Children press this key to make a toy robot turn left. It reaches from the robot's curved back down to a switch on a flat board.

Datum: the switch's axis and the top of its plunger at rest; heights in mm.

- Plunger: 3.4 across. It makes at 0.7 of travel, bottoms at 1.3 and pushes back with 3 N.
- A fixed frame has its ledge at 0.3, with a 4.0 hole for reaching the plunger. Above the ledge stands a round guide, 5.6 in bore, up to 4.9.
- The back is 2 thick, its skin about 15 up and sloping. Its opening is a left-pointing arrow, 13.6 long and 16.7 wide, with a shaft about 9 wide; the axis lies 6.3 from the tail. The walls are upright with 1° of draft, wider below.
- Fingers press with up to 30 N, which must not reach the switch.
- The key goes in from inside and must not come out.
- Needed: 20,000 a year.

The load must end on the frame, not in the switch, and that fixes the stem. It is a cross of two 1.1 mm blades, 5.2 across, which slides in the 5.6 guide. Below, it narrows to 3.2 to pass the 4.0 hole. The shoulder stands 1.0 mm above the ledge at rest, so the key stops after the switch has made and 0.3 before it bottoms. Four arm ends of about 0.6 × 1.1 mm take 30 N at 11 MPa, which ABS bears.

The cap follows the arrow with 0.3 mm of gap, stands 2 mm proud of the skin and has 0.5 mm round its top edge. Its wall is 1.3 mm, hollow round the stem.

A flange, 1.3 wide and 1.2 thick, keeps the key in. It sits 0.5 below the shell's inside, so the key rests on its switch and not against the shell. The piece is injection moulded and gated at this flange, where the mark is hidden.

The part in CadQuery (millimetres):

```python
"""Left key, in the robot's coordinates: z is up, the arrow points to -y, and the datum, the top of the plunger at rest, lies at (-25.2, -20.5, 59.1)."""

import math
import cadquery as cq

WALL = 2
DRAFT = 1
PIN_DRAFT = 0.6
TRUNK_STATIONS = (0, 0.035, 0.15, 0.32, 0.5, 0.68, 0.85, 0.965, 1)
TRUNK = [  # z, snout, rump, and the half width at each station
    (3, -105.9, 37.5, 9.3, 25, 35.7, 33.4, 46.5, 46, 37.6, 22.8, 8.1),
    (16, -105.6, 34.8, 9.2, 24.7, 35.3, 33.8, 44.5, 44, 37.5, 24.4, 10),
    (36, -105.2, 29.3, 8.9, 24.2, 34.7, 34.3, 40, 40.7, 36, 25.3, 11),
    (56, -104.8, 15.7, 8.6, 23, 33.6, 34.6, 36.2, 35.9, 31.6, 22.6, 10),
    (72, -104.6, -6.6, 7.6, 19.9, 29.2, 31.1, 30.4, 28.6, 24.3, 15.8, 7.3),
    (82, -91.7, -28.5, 5.4, 12.8, 17.7, 19, 17.9, 16.2, 12.7, 9, 4.1),
    (84.8, -74.7, -48.1, 2.4, 4.8, 6.4, 7.2, 7, 6.2, 4.7, 3.3, 1.9),
]
TRUNK_CROWN = (-61.6, 0, 84.8)
KEY_PROUD = 2
KEY_EDGE = 0.5
KEY_WALL = 1.3
KEY_FLANGE = 1.3
KEY_FLANGE_T = 1.2
KEY_TRAVEL = 1
KEY_SEAT, KEY_CORNER = WALL + 0.5, 1  # a key stands on its switch with its flange clear of the shell
ARROW_STEM, NECK_W, TAIL_W = 6, 4.5, 4
KEY = (-25.2, -20.5, 74, -90, (13.4, 4.1, 9.4))  # stem x, y, height of the back there, direction; the arrow's length, barb and half width
STEM_W = 5.2
STEM_T = 1.1
STEM_TIP = 3.2
BOARD_T = 1.6
KEY_BOARD_Z = 52.5
TACT_BODY = 3.5
TACT_H = 5
KEY_TOP = KEY_BOARD_Z + BOARD_T
STEM_Z = KEY_TOP + TACT_H
FRAME_Z = KEY_TOP + TACT_BODY + 0.3
FRAME_T = 1.5


def blend(points, knots, t):
    """The point at t of the cubic B-spline that these control points span."""
    k = min(max(i for i, knot in enumerate(knots) if knot <= t), len(points) - 1)
    d = list(points[k - 3:k + 1])
    for r in (1, 2, 3):
        for j in range(3, r - 1, -1):
            a = (t - knots[j + k - 3]) / (knots[j + k + 1 - r] - knots[j + k - 3])
            d[j] = tuple(p + (q - p) * a for p, q in zip(d[j - 1], d[j]))
    return d[3]


def closed_spline(points):
    edge = cq.Edge.makeSpline(points, periodic=True, parameters=list(range(len(points) + 1)))
    return cq.Wire.assembleEdges([edge])


def skin(cage, wall, steps, crown):
    """A smooth solid, lofted over a cage of closed control polygons and set in by wall. steps: points between two corners, and sections between two polygons.
    It begins flat, and closes in a tiny flat at its crown."""
    cage = cage + [[crown] * len(cage[0])]
    spans, corners = len(cage) - 3, len(cage[0])
    knots = [0] * 3 + list(range(spans + 1)) + [spans] * 3

    def level(v):
        return [blend(column, knots, v) for column in zip(*cage)]

    def at(ring, u):
        return cq.Vector(*blend(ring + ring[:3], range(-3, corners + 4), u % corners))

    turns = [k / steps[0] for k in range(corners * steps[0])]
    middle = sum((cq.Vector(*p) for p in cage[0]), cq.Vector()) * (1 / corners)
    up = cq.Vector(0, 0, 1)
    sections = []
    counts = [12, *[steps[1]] * (spans - 2), 12]
    for v in [span + k / count for span, count in enumerate(counts) for k in range(count)]:
        ring, above = level(v), level(v + 0.001)
        points = [at(ring, u) for u in turns]
        normals = [
            (at(ring, u + 0.001) - p).normalized().cross((at(above, u) - p).normalized()).normalized()
            for u, p in zip(turns, points)
        ]
        if v == 0:
            inward = wall * math.copysign(1, sum(n.dot(middle - p) for n, p in zip(normals, points)))
            normals = [(n - up * n.z) * (1 / max(1 - n.z ** 2, 0.2)) for n in normals]
        points = [p + n * inward for p, n in zip(points, normals)]
        sections.append(closed_spline(points))
    top = cq.Vector(*crown) + sum(normals, cq.Vector()).normalized() * inward
    sections.append(closed_spline([top + cq.Vector(p.x - top.x, p.y - top.y, 0) * 0.1 for p in points]))
    return cq.Solid.makeLoft(sections)


def oval(z, front, back, widths, stations):
    """The control polygon of a level that is symmetric about y = 0."""
    side = [(front + (back - front) * s, w, z) for s, w in zip(stations, widths)]
    ring = [(front, 0, z), *side, (back, 0, z), *((x, -y, z) for x, y, z in reversed(side))]
    return ring[-1:] + ring[:-1]


def trunk(wall):
    cage = [oval(z, snout, rump, widths, TRUNK_STATIONS) for z, snout, rump, *widths in TRUNK]
    return cq.Workplane(obj=skin(cage, wall, (3, 5), TRUNK_CROWN))


def whole(half):
    return [*half, *((x, -y) for x, y in reversed(half))]


def arrow(plane, length, barb, half, grow, radius):
    """The outline of an arrow about its stem, grown all round."""
    corners = [
        cq.Vector(u - ARROW_STEM, v)
        for u, v in [(length, 0), *whole([(barb, half), (barb - 0.2, NECK_W), (0, TAIL_W)])]
    ]
    sides = [(b - a).normalized() for a, b in zip(corners, corners[1:] + corners[:1])]
    normals = [cq.Vector(d.y, -d.x) for d in sides]
    arcs = []
    for k, (p, m, n) in enumerate(zip(corners, normals[-1:] + normals, normals)):
        r = -0.3 if k in (2, 5) else radius  # the neck's corners are hollow
        centre = p + (m + n) * ((grow - r) / (1 + m.dot(n)))
        arcs.append([(q.x, q.y) for q in (centre + m * r, centre + (m + n).normalized() * r, centre + n * r)])

    outline = cq.Workplane(plane).moveTo(*arcs[0][0]).threePointArc(*arcs[0][1:])
    for start, middle, end in arcs[1:]:
        outline = outline.lineTo(*start).threePointArc(middle, end)
    return outline.close().val()


def key_prism(grow):
    """The key's outline, grown all round and drawn up through the back with its draft."""
    x, y, z, angle, shape = KEY
    direction = (math.cos(math.radians(angle)), math.sin(math.radians(angle)), 0)
    outlines = []
    for height in (-16, 10):
        more = grow - height * math.tan(math.radians(DRAFT))
        plane = cq.Plane(origin=(x, y, z + height), xDir=direction, normal=(0, 0, 1))
        outlines.append(arrow(plane, *shape, more, max(KEY_CORNER + grow, 0.4)))
    return cq.Workplane(obj=cq.Solid.makeLoft(outlines, True))


def key_outside():
    """Cap and flange of the key, running on downward."""
    flange = key_prism(KEY_FLANGE).intersect(trunk(KEY_SEAT))
    return (
        key_prism(0)
        .intersect(trunk(-KEY_PROUD))
        .faces()
        .filter(lambda f: f.normalAt().z > 0.5)
        .edges()
        .fillet(KEY_EDGE)
        .union(flange)
    )


def key_hollow():
    """What lies under the key's flange and inside its cap, round the stem."""
    return (
        key_prism(-KEY_WALL)
        .intersect(trunk(KEY_WALL - KEY_PROUD))
        .union(trunk(KEY_SEAT + KEY_FLANGE_T))
    )


def key_stem():
    """Its tip passes the frame to the switch, and its shoulder ends the stroke."""
    x, y, z = KEY[:3]
    shoulder = FRAME_Z + FRAME_T + KEY_TRAVEL
    cross = cq.Workplane("XY")
    for width, top, bottom in [(STEM_W, z + KEY_PROUD + 3, shoulder), (STEM_TIP, shoulder, STEM_Z)]:
        more = 2 * (top - shoulder) * math.tan(math.radians(PIN_DRAFT))
        plane = cq.Plane(origin=(x, y, top), xDir=(1, 0, 0), normal=(0, 0, -1))
        for along, across in [(width, STEM_T), (STEM_T, width)]:
            blade = cq.Workplane(plane).rect(along + more, across + more).extrude(top - bottom, taper=PIN_DRAFT)
            cross = cross.union(blade)
    return cross


stem = key_stem().intersect(trunk(KEY_WALL / 2 - KEY_PROUD))
result = key_outside().cut(key_hollow()).union(stem)
```
